The fixed half of an outrunner motor for a multirotor: it carries the stator and both bearings, and bolts to the arm. Heights are from the mounting face.

- Four M3 screws on a 19 mm circle enter 4.6 to 5 mm.
- Stator: 14 mm bore, 31 mm outside, from 9 to 24 mm, bonded on. Its coils and their joining wires hang 2.6 mm lower, outside 18 mm diameter.
- Bearings 5 x 11 x 5 mm lie at 3.5 to 8.5 and 19.5 to 24.5 mm. The shaft's retaining screw sits below the lower one.
- The rotor, 37.2 mm across, reaches down to 6.5 mm. Its magnets clear the stator by 0.25 mm.
- A flat sleeve of three leads, 9 by 3.4 mm, leaves at one side, centred at 2.3 mm.
- Peak thrust about 32 N, torque 0.64 N m. The coils need cooling air.
- 4,000 a year.

With 0.25 mm between magnets and stator, the bearing seats and the stator's seat must run true to each other. One turned piece does that better than a tube fixed into a plate. It is aluminium 6061, which also draws heat from the stator, and is anodised.

The column is 13.96 mm across, leaving a thin glue gap in the stator, which sits on a 15.4 mm shoulder. Seats of 10.992 mm give the bearings a light press. Aluminium grows more than steel, so this press is gone some 60 K above room temperature; retaining compound holds the outer rings when the motor is hot. Between them the bore narrows to 9.4 mm, so each bearing has a step to stop on.

The foot is 35 mm across and 5 mm thick, 1.5 mm below the rotor. Four milled windows let air in. The arm covers most of each, but the coned rim leaves a gap up to 1.5 mm high at its outer side. The 6 mm spokes between them line up with the tapped holes and leave 1.5 mm of metal beside each thread. At peak torque each screw carries 17 N. One window is opened to the edge, 10 mm wide, for the leads.

CAD program (CadQuery, mm):

```python
"""Motor base."""

import math
import cadquery as cq

M3 = 3
EDGE = 0.3  # lead-in chamfer
MOTOR_PCD = 19  # four M3 on the standard 19 mm circle
BASE_D, BASE_FACE_D, BASE_CONE_H, BASE_H = 35, 28, 3.5, 5
SHOULDER_D, COLUMN_D, COLUMN_BORE, COLUMN_TOP = 15.4, 13.96, 9.4, 24.5
BASE_WINDOW_IN, BASE_WINDOW_OUT, BASE_SPOKE_W, LEAD_GAP_W, WINDOW_R = 9.5, 15.5, 6, 10, 1.6
BEARING_D = 11
BEARING_W = 5
BEARING_Z = 3.5
SEAT_D = BEARING_D - 0.008
STATOR_Z = 9


def on_arm(along, across, *rest):
    """The x and y of a point given along and across a line at 45 degrees to x."""
    return ((along - across) * math.sqrt(0.5), (along + across) * math.sqrt(0.5), *rest)


def four(x, y):
    return [(x, y), (-x, y), (-x, -y), (x, -y)]


def turned(points):
    """A solid revolved about z, from (diameter, z) points."""
    return cq.Workplane("XZ").polyline([(d / 2, z) for d, z in points]).close().revolve(360, (0, 0, 0), (0, 1, 0))


MOTOR_SCREWS = four(*on_arm(MOTOR_PCD / 2, 0))
BASE_PROFILE = [(SEAT_D + 2 * EDGE, 0), (BASE_FACE_D, 0), (BASE_D, BASE_CONE_H), (BASE_D, BASE_H), (SHOULDER_D, BASE_H), (SHOULDER_D, STATOR_Z), (COLUMN_D, STATOR_Z),
                (COLUMN_D, COLUMN_TOP - EDGE), (COLUMN_D - 2 * EDGE, COLUMN_TOP), (SEAT_D + 2 * EDGE, COLUMN_TOP), (SEAT_D, COLUMN_TOP - EDGE),
                (SEAT_D, COLUMN_TOP - BEARING_W), (COLUMN_BORE, COLUMN_TOP - BEARING_W), (COLUMN_BORE, BEARING_Z + BEARING_W), (SEAT_D, BEARING_Z + BEARING_W), (SEAT_D, EDGE)]


def sector(inner, outer, count, spoke):
    """The window between two of so many spokes, about +x; its outer side is an arc about the axis."""
    half = math.pi / count
    near, far = half - math.asin(spoke / 2 / inner), half - math.asin(spoke / 2 / outer)
    return (
        cq.Workplane("XY")
        .moveTo(inner * math.cos(near), -inner * math.sin(near))
        .threePointArc((inner, 0), (inner * math.cos(near), inner * math.sin(near)))
        .lineTo(outer * math.cos(far), outer * math.sin(far))
        .threePointArc((outer, 0), (outer * math.cos(far), -outer * math.sin(far)))
        .close()
        .extrude(BASE_H)
        .edges("|Z")
        .fillet(WINDOW_R)
    )


BASE_WINDOW = (BASE_WINDOW_IN, BASE_WINDOW_OUT, len(MOTOR_SCREWS), BASE_SPOKE_W)

part = turned(BASE_PROFILE)

window = sector(*BASE_WINDOW)
for i in range(len(MOTOR_SCREWS)):
    part = part.cut(window.rotate((0, 0, 0), (0, 0, 1), i * 360 / len(MOTOR_SCREWS)))

# the leads leave here
lead_gap = (
    cq.Workplane("XY")
    .center(-BASE_D / 2, 0)
    .rect(BASE_D - 2 * BASE_WINDOW_OUT + 4, LEAD_GAP_W)
    .extrude(BASE_H)
)
screws = cq.Workplane("XY").pushPoints(MOTOR_SCREWS).circle(M3 / 2).extrude(BASE_H)

result = part.cut(lead_gap).cut(screws)
```
